Needed: the seat for a castor in each bottom corner of a welded steel cabinet frame, 1,200 a year. The datum is the frame's outer corner, seen in plan.

- 2 mm walls run along both outer sides. The foot of a corner post fills the first 10 mm by 40 mm, the 40 running along the cabinet's side.
- The castor has a 6 mm top plate with four M8 × 16 bolts, put in from below. They sit at 22 and 88 mm from the side face, and 27 and 93 mm from the front or rear face.
- Nothing can be held from above once the cabinet is fitted out.
- Worst load: 3,900 N on one castor, on an uneven floor. The wheel may trail 37 mm further inward than the castor's centre.
- Two of the four corners are mirror images of the others.

With no access from above, the bolts need threads in the seat itself. I make it a flat 8 mm plate of mild steel, laser cut, drilled and tapped M8. The bolts reach 10 mm past the castor's plate, so they fill all 8 mm of thread.

The thickness also has to carry the load. Take half of it on each outer edge, with the wheel trailing diagonally inward. The side edge is weaker, as the post's foot leaves only 68 mm of it: 1,950 N × 79 mm gives about 212 MPa, against a yield of 235. A 6 mm plate would see 378 and bend. The margin is thin, so the seat needs a load test.

The outline reaches 110 mm along both sides, which leaves at least 13 mm of plate beyond the far holes. A notch clears the post's foot. The two outer edges lie against the frame's walls, where they are welded. Being flat, the plate is turned over for the mirrored corners, so one cut serves all four.

The model, in OpenSCAD:

```openscad
// Corner plate.

$fn = 96;

WIDTH = 900;
SHEET = 2;
POST_SIDE = 40;
CORNER = 110;
CORNER_T = 8;
POST_STUB = 10;
CASTOR_X = 395;
CASTOR_Y = 60;
CASTOR_HOLES = 66;
CASTOR_BOLTS = [for (x = [-1, 1], y = [-1, 1]) [WIDTH / 2 - CASTOR_X + x * CASTOR_HOLES / 2, CASTOR_Y + y * CASTOR_HOLES / 2]];

step = POST_SIDE + SHEET;

module plate() {
    linear_extrude(height = CORNER_T, center = true)
        difference() {
            polygon([
                [POST_STUB, SHEET],
                [CORNER, SHEET],
                [CORNER, CORNER],
                [SHEET, CORNER],
                [SHEET, step],
                [POST_STUB, step]
            ]);
            for (p = CASTOR_BOLTS)
                translate(p)
                    circle(r = 4);  // M8
        }
}

plate();
```
